This roller presses the end of a crawler's track onto solar panel glass.

Distances are along the axle from the track's middle, inward positive.

- Axle: 11.98 mm stainless shaft, 42.5 mm above the glass. The roller turns with it and must not creep along it.
- Track: a toothed belt 60 mm wide and 10.5 mm thick, tread included. The roller runs on its teeth; other rollers guide it sideways.
- Inner bearing: its turning ring faces the roller at 55.65 mm, and may serve as a stop.
- Outer side plate: at −62.65 mm.
- Load: 46 N normally, and up to 185 N when one roller briefly carries a whole side.
- Speed: up to about 120 rpm, in water and grit, with no lubrication.

We need 800 a year.

Axle height less track thickness gives a radius of 32 mm, so the roller is 64 mm across. It is turned from acetal rod, which doesn't corrode, takes up little water and is kind to the belt's teeth.

The rim is 56 mm wide, 2 mm inside the track's edge on each side, with 1.5 mm chamfers so that no corner cuts the belt. It has no flanges, since other rollers guide the track.

A 26 mm hub carries on inward to 55.65 mm and stops on the bearing's ring. That sets the roller's place with no separate spacer. A 4 mm cross hole through the hub, 41 mm from the middle, takes a spring pin that locks roller and axle together; there it is clear of the belt and can be driven out.

The load is slight: 185 N on 12 mm by 84 mm of bore is 0.2 MPa. So the roller stays a solid turning with no ribs.

The part in CadQuery (millimetres):

```python
"""Road roller."""

import cadquery as cq

PLATE = 6.35
TRACK_Y = 255
ROLLER_D, ROLLER_W, ROLLER_HUB_D, ROLLER_PIN = 64, 56, 26, 41  # the pin: from the track's middle
BORE = 12
PIN_D = 4  # the hole for a spring pin, ISO 8752, which is sold 4.4 across and closes as it is driven in
UNIT_H = 18
WALL_IN = 175
WALL_OUT = WALL_IN + PLATE
HUB_END = TRACK_Y - WALL_OUT - UNIT_H  # from the track's middle: every wheel stops on its inner bearing's ring


def turned(*profile):
    """A body of revolution about z through (radius, z)."""
    return cq.Workplane("XZ").polyline(profile).close().revolve(360, (0, 0, 0), (0, 1, 0))


def turned_roller(*rim):
    """z = 0 is the track's middle; rim: the profile from the outer face to the inner one."""
    hub, b, low, high = ROLLER_HUB_D / 2, BORE / 2, rim[0][1], rim[-1][1]
    body = turned((b, low + 0.5), (b + 0.5, low), *rim, (hub, high), (hub, HUB_END - 0.5), (hub - 0.5, HUB_END), (b + 0.5, HUB_END), (b, HUB_END - 0.5))
    pin = cq.Workplane("YZ").center(0, ROLLER_PIN).circle(PIN_D / 2).extrude(ROLLER_HUB_D, both=True)
    return body.cut(pin)


r, h = ROLLER_D / 2, ROLLER_W / 2
wheel = turned_roller((r - 1.5, -h), (r, 1.5 - h), (r, h - 1.5), (r - 1.5, h))

result = wheel
```
